- Joins the pad frame of a vacuum glass lifter to the slewing ring that turns it.
- Datum: the rotation axis and the ring's mounting face.
- Ring: 272 mm bore, flat face out to 350 mm, eight M10 threads on a 310 mm circle, the first in line with the beams. Its inner race stands 8 mm back from the face.
- On the other side, two 70 mm square steel beams are welded on, their axes 50 mm either side of the rotation axis.
- Two 10 mm vacuum hoses pass through the middle, in a bush for a 30 mm hole.
- Load: a 990 kg pane, 198 mm ahead of the ring's face.
- The ring binds if its seat isn't flat.
- 150 a year, used outdoors.

Welding two beams to a plate warps it, and the ring can't take that. So the seat is machined last. I cut a 350 mm disc from 10 mm S355, weld the beams on, and face a band 2 mm deep outside the 272 mm bore. That leaves 8 mm under the screws and a raised pilot of 271.8 mm that centres the ring. The pilot stands 2 mm into the bore, well clear of the inner race.

The pane's moment is 9.7 kN × 0.198 m = 1.9 kN m. That is 4 × 1.9 / (8 × 0.31) = 3.1 kN in the worst M10, so eight are plenty. Two of the screws fall in line with the 30 mm gap between the beams and the others outside them, so a key reaches all eight.

Two 6.6 mm holes inside the pilot hold the weldment for facing. Zinc plating follows.

The part in CadQuery (millimetres):

```python
"""Hub plate."""

import math
import cadquery as cq

CLEAR = {3: 3.4, 4: 4.5, 5: 5.5, 6: 6.6, 8: 9, 10: 11, 12: 13.5, 16: 17.5}  # ISO 273 clearance holes
SEAT_CUT, SEAT_W, PILOT_PLAY = 2, 50, 0.1  # a slewing ring's seat is faced so deep and so wide after welding, which leaves its pilot
TOOLING_D, TOOLING_PCD = 6.6, 184  # two holes within a pilot hold the plate while its seat is faced
HARNESS_HOLE = 30
GEAR_RACE = 272
GEAR_PCD = (230, 310)
GEAR_BOLTS = 8
HUB_PLATE_D = 350
HUB_PLATE_T = 8


def polar(r, angle):
    return r * math.cos(math.radians(angle)), r * math.sin(math.radians(angle))


def bolt_circle(pcd, count, first=0):
    return [polar(pcd / 2, first + 360 * k / count) for k in range(count)]


def ring_seat(bore):
    """The band that is faced round the pilot for a slewing ring of that bore."""
    pilot = bore / 2 - PILOT_PLAY
    return cq.Workplane("YZ").circle(pilot + SEAT_W).circle(pilot).extrude(SEAT_CUT)


plate = (
    cq.Workplane("YZ", origin=(SEAT_CUT, 0, 0))
    .circle(HUB_PLATE_D / 2)
    .extrude(-SEAT_CUT - HUB_PLATE_T)
    .pushPoints([(0, 0)])
    .hole(HARNESS_HOLE)
    .pushPoints(bolt_circle(GEAR_PCD[1], GEAR_BOLTS))
    .hole(CLEAR[10])
    .pushPoints(bolt_circle(TOOLING_PCD, 2, 90))
    .hole(TOOLING_D)
    .cut(ring_seat(GEAR_RACE))
)

result = plate
```
